- Wall round a probing stage. It carries a light-tight sheet box of about 15 kg and lets no light in below it.
- Datum: middle of the base's machined deck, z up, front at −y.
- Deck: 742 × 546, its edges as cast.
- Box: 750 × 554 inside, sides 5 thick, front and rear 3. Its edge sits hard at z = 33 at the corners. Between them, foam strips (720 and 520 long, 3 thick) are squeezed to 2.
- Box screws, M5: x = ±364, z = 42, front and rear. The rear two clamp 5 mm long, Ø8 sleeves against the rim, and the box floats on these.
- Latch hooks in front: x = −175 and 122, z = 22, two M4 each, 14 apart.
- Deck threads, M6: (0, ±266), (±364, ±210).
- Rear cable plate: opening 226 × 23 about x = −208, z = 16.5; M3 at 238 × 18.
- Ø20 posts rise at (−335, 257) and (165, 257).
- Keep 706 × 508 clear inside: the stage's trolley runs out to x = −353, and a third Ø20 post stands at (−77, −244). A cable tray passes at z = 62.
- 100 a year.

The box needs a true ledge, screw bosses and a closed wall all round. At 100 a year a sand casting gives these in one piece, without welded corners to leak light. I choose grey iron, and mill only the outside, the seats and, inside, the two notches for the posts and one place on the left. The rest of the inside stays as cast, with 1.5° of draft.

The wall's foot laps the deck by just 2 mm: the room inside it is 738 × 542 mm there, and the deck 742 × 546 mm. Both edges are as cast and can each be 1 mm out or more, so a slit may open to the light. When the rim is fitted, a bead of black sealant, about 6 mm wide, therefore goes into the corner under it, along the deck's edge, and closes any such slit. The rim stands out over the deck by 9 mm at the sides and 7 mm in front and behind, so the bead has room. If the rim ever comes off, the bead must be cut, and laid anew afterwards.

The ledge is 760 × 560 mm at z = 33. Above it the wall goes on to z = 57, so the box laps it by 24 mm and light has to turn a corner. That upper part is 748 × 553 mm: the box bears on its front and has 1 mm of room at the sides and rear.

Rebates 2 mm deep in the ledge leave the 3 mm foam just 2 mm, while 20 mm at each corner stays high as a hard seat.

The wall is about 6 mm above the ledge, and a 9 mm lip turns inward to stiffen it. The M6 heads sink 16 mm into bosses. Notches of 24 mm clear the posts by 2 mm.

On the left an as-cast lip would leave the stage's trolley only 1.7 mm of room: with its edge 1 mm out or more, the trolley might strike it. From y = 175 to 225 the inside is therefore milled to x = −355, which leaves 2 mm whatever the casting's scatter. The cut runs down the full height, so that it also trims the screw boss under the lip, should that stand out too far.

CAD program (FreeCAD, mm):

```python
"""Base rim. When it is fitted, a bead of black sealant closes the corner between its underside and the deck's edge."""

import math

import FreeCAD as App
import Part
from FreeCAD import Vector

UP = Vector(0, 0, 1)
DOWN = Vector(0, 0, -1)
BACK = Vector(0, 1, 0)
SIDES = (-1, 1)


def grid(xs, ys, zs=(0,)):
    return [(x, y, z) for x in xs for y in ys for z in zs]


def span(size, middle=0):
    return (middle - size / 2, middle + size / 2)


CLEAR = {3: 3.4, 4: 4.5, 5: 5.5, 6: 6.6, 8: 9, 10: 11}
PITCH = {2: 0.4, 3: 0.5, 4: 0.7, 5: 0.8, 6: 1, 8: 1.25, 10: 1.5, 12: 1.75, 16: 2}
TAP_DRILL = {2: 1.6, 3: 2.5, 4: 3.3, 5: 4.2, 6: 5, 8: 6.8, 10: 8.5, 12: 10.2, 16: 14}
DRAFT, CAST_R = 1.5, 3  # of the sand castings: degrees, and their fillets
BOX_W = 760
BOX_D = 560
HOOD_T = 3
END_T = 5
RIM_W, RIM_D, RIM_H, RIM_T = BOX_W - 2 * END_T, BOX_D - 2 * HOOD_T, 57, 20
RIM_WALL, RIM_LIP, RIM_R, RIM_CHAMFER = 6, 9, 5, 3
RIM_SCREWS, RIM_COUNTERBORE = grid([0], span(RIM_D - 22)) + grid(span(RIM_W - 22), span(420)), (11, 16)
BOX_SEAT = 33  # the dark box's lower edge above the deck
SEAT_PAD = 20
GASKET_SUNK = 2
REBATE_R = 2
GASKETS = {"Long": (BOX_W - 2 * SEAT_PAD, HOOD_T), "Short": (END_T, BOX_D - 2 * SEAT_PAD)}
BOX_PLAY = 1
LATCH_XS = (-175, 122)
CATCH_Z = BOX_SEAT - 11
CATCH_HOLES = span(14)
HOOD_SCREW_XS, HOOD_SCREW_Z = span(728), 9
CARRIER_POSTS = [(-77, -244, 0), (-335, 257, 0), (165, 257, 0)]
POST_NOTCH = 24
TROLLEY_CUT, TROLLEY_CUT_R = ((-355, -335), (175, 225)), 8  # limits in x and y, and the cutter's radius
SERVICE_AT = (-208, BOX_D / 2, BOX_SEAT / 2)
SERVICE_WINDOW = (226, 23, 5.5)
SERVICE_SCREWS = grid(span(238), span(18))


def block(xs, ys, zs, r=0, along=UP):
    """A box between limits, its edges along one axis rounded."""
    box = Part.makeBox(xs[1] - xs[0], ys[1] - ys[0], zs[1] - zs[0], Vector(xs[0], ys[0], zs[0]))
    if r:
        box = box.makeFillet(r, [e for e in box.Edges if abs(e.tangentAt(e.FirstParameter).dot(along)) > 0.99])
    return box


def holes(d, points, way, depth):
    return [Part.makeCylinder(d / 2, depth, Vector(*p), way) for p in points]


def tapped(d, points, way, depth):
    """Blind threads; the tap drill goes three pitches deeper."""
    return holes(d, points, way, depth) + holes(TAP_DRILL[d], points, way, depth + 3 * PITCH[d])


def outline(arcs, z, inset=0):
    """A closed wire of arcs (x, y, radius, from, to) joined by lines, counterclockwise; clockwise arcs are hollow"""
    ends, edges = [], []
    for x, y, r, a, b in arcs:
        r += -inset if b > a else inset
        points = [
            Vector(x + r * math.cos(math.radians(t)), y + r * math.sin(math.radians(t)), z)
            for t in (a, (a + b) / 2, b)
        ]
        ends.append(points)
    for i, points in enumerate(ends):
        before = ends[i - 1][2]
        if before.distanceToPoint(points[0]) > 1e-6:
            edges.append(Part.LineSegment(before, points[0]).toShape())
        edges.append(Part.Arc(*points).toShape())
    return Part.Wire(edges)


def tapered(arcs, z, height):
    """A prism that narrows upwards by the draft"""
    inset = height * math.tan(math.radians(DRAFT))
    return Part.makeLoft([outline(arcs, z), outline(arcs, z + height, inset)], True, True)


def rim_hollow():
    """The room inside the rim, as cast: a wall with bosses, under a lip"""
    r, boss = 5, 7
    x, y = RIM_W / 2 - RIM_WALL - r, RIM_D / 2 - RIM_WALL - r  # centres of the bosses and of the fillets at the wall
    cx, cy = RIM_W / 2 - 18, RIM_D / 2 - 18  # the corner blocks
    half = []
    for v in span(420):
        half += [(x, v - boss - r, r, 0, 90), (x, v, boss, 270, 90), (x, v + boss + r, r, -90, 0)]
    half += [(x, cy - r, r, 0, 90), (cx + r, cy + r, r, 270, 180), (cx - r, y, r, 0, 90)]
    half += [(boss + r, y, r, 90, 180), (0, y, boss, 0, -180), (-boss - r, y, r, 0, 90)]
    half += [(r - cx, y, r, 90, 180), (-cx - r, cy + r, r, 0, -90), (-x, cy - r, r, 90, 180)]
    inside = half + [(-u, -v, q, a + 180, b + 180) for u, v, q, a, b in half]
    top = RIM_H - RIM_LIP
    hollow = tapered(inside, 0, top)
    hollow = hollow.makeFillet(CAST_R, [e for e in hollow.Edges if e.CenterOfMass.z > top - 0.01])

    r = 8
    x, y = RIM_W / 2 - RIM_T - r, RIM_D / 2 - RIM_T - r
    opening = [(x, y, r, 0, 90), (-x, y, r, 90, 180), (-x, -y, r, 180, 270), (x, -y, r, 270, 360)]
    return hollow.fuse(tapered(opening, top - CAST_R - 1, 2 * RIM_LIP)).removeSplitter()


def gasket_rebates():
    """The limits in x and y of the cuts in the rim's ledge that take the foam strips; they run out over its edge"""
    xs, ys, side = span(GASKETS["Long"][0]), span(GASKETS["Short"][1]), RIM_W / 2 - BOX_PLAY
    return [(xs, (-RIM_D / 2 - RIM_T, -RIM_D / 2)), (xs, (RIM_D / 2 - BOX_PLAY, RIM_D / 2 + RIM_T)), ((-side - RIM_T, -side), ys), ((side, side + RIM_T), ys)]


rim = block(span(RIM_W), span(RIM_D), (0, RIM_H))
rim = rim.makeChamfer(RIM_CHAMFER, [e for e in rim.Edges if e.CenterOfMass.z > RIM_H - 0.01])
rim = rim.common(block(span(RIM_W - 2 * BOX_PLAY), span(RIM_D - BOX_PLAY, -BOX_PLAY / 2), (0, RIM_H), RIM_R))  # room for the welded box
rim = rim.fuse(block(span(BOX_W), span(BOX_D), (0, BOX_SEAT), RIM_R)).removeSplitter()  # the ledge on which it stands
for xs, ys in gasket_rebates():
    rim = rim.cut(block(xs, ys, (BOX_SEAT - GASKET_SUNK, BOX_SEAT), REBATE_R))
rim = rim.cut(rim_hollow())
rim = rim.cut(holes(POST_NOTCH, CARRIER_POSTS[1:], UP, RIM_H))
rim = rim.cut(block(*TROLLEY_CUT, (0, RIM_H), TROLLEY_CUT_R))  # milled, so that no casting scatter stands in the trolley's way
screws = [(x, y, RIM_H) for x, y, _ in RIM_SCREWS]
rim = rim.cut(holes(CLEAR[6], screws, DOWN, RIM_H))
rim = rim.cut(holes(RIM_COUNTERBORE[0], screws, DOWN, RIM_COUNTERBORE[1]))
rim = rim.cut(holes(4, [(x + u, -BOX_D / 2, CATCH_Z) for x in LATCH_XS for u in CATCH_HOLES], BACK, 2 * RIM_WALL))
for s in SIDES:
    rim = rim.cut(tapped(5, grid(HOOD_SCREW_XS, [s * RIM_D / 2], [BOX_SEAT + HOOD_SCREW_Z]), Vector(0, -s, 0), 11))
x, y, z = SERVICE_AT
rim = rim.cut(block(span(SERVICE_WINDOW[0], x), (y - 2 * RIM_WALL, y), span(SERVICE_WINDOW[1], z), SERVICE_WINDOW[2], BACK))
rim = rim.cut(holes(3, [(x + u, y, z + v) for u, v, _ in SERVICE_SCREWS], -BACK, 2 * RIM_WALL))

result = rim.removeSplitter()
Part.show(result)
```
